- A robot's base rotation ends against a pin in a soft buffer sleeve. This part stands behind the sleeve and shields it from knocks from the rear.
- Datum: the base's rotation axis, and a machined pad on the base.
- The sleeve is 34 mm across and 60 mm high. It stands on the pad, 197 mm behind the axis.
- The pad ends 245 mm behind the axis and is 63 mm wide. It has two M8 threads, 230 mm behind the axis and 11 mm to either side of the centre line.
- The turning lug sweeps out to a radius of 205 mm.
- The stop's own force runs sideways into the pin and must not reach this part.
- Welding shop, 300 a year.

Knocks from trucks and workpieces call for something solid, so this is a block of C45 steel, milled and then painted. A bent sheet guard would fold onto the sleeve.

It measures 26 × 44 mm in plan and is 55 mm high. That is 5 mm wider than the sleeve on each side and covers all but its top 5 mm. The front face lies 217 mm from the axis, 3 mm behind the sleeve, so the stop force does not pass through the block. It is also 12 mm clear of the lug.

Two M8 × 35 screws hold it. Their heads sit deep in 14 mm counterbores, on 21 mm of steel, which leaves 14 mm of thread in the base. The walls beside the counterbores are 6 mm at front and back and 4 mm at the ends. The upright edges are rounded to 3 mm.

The part in CadQuery (millimetres):

```python
"""Stop block.

Its origin lies on the pad, 230 mm behind the base's rotation axis, with x to the rear and z up.
"""

import cadquery as cq

CLEAR = {3: 3.4, 4: 4.5, 5: 5.5, 6: 6.6, 8: 9, 10: 11, 12: 13.5}

size = 8
grip = 21  # what the screw clamps
places = [(0, -11), (0, 11)]
counterbore = 14
STOP_SIZE = (26, 44, 55)

result = (
    cq.Workplane("XY")
    .box(*STOP_SIZE, centered=(True, True, False))
    .edges("|Z")
    .fillet(3)
    .faces(">Z")
    .workplane(origin=(0, 0, STOP_SIZE[2]))
    .pushPoints(places)
    .cboreHole(CLEAR[size], counterbore, STOP_SIZE[2] - grip)
)
```
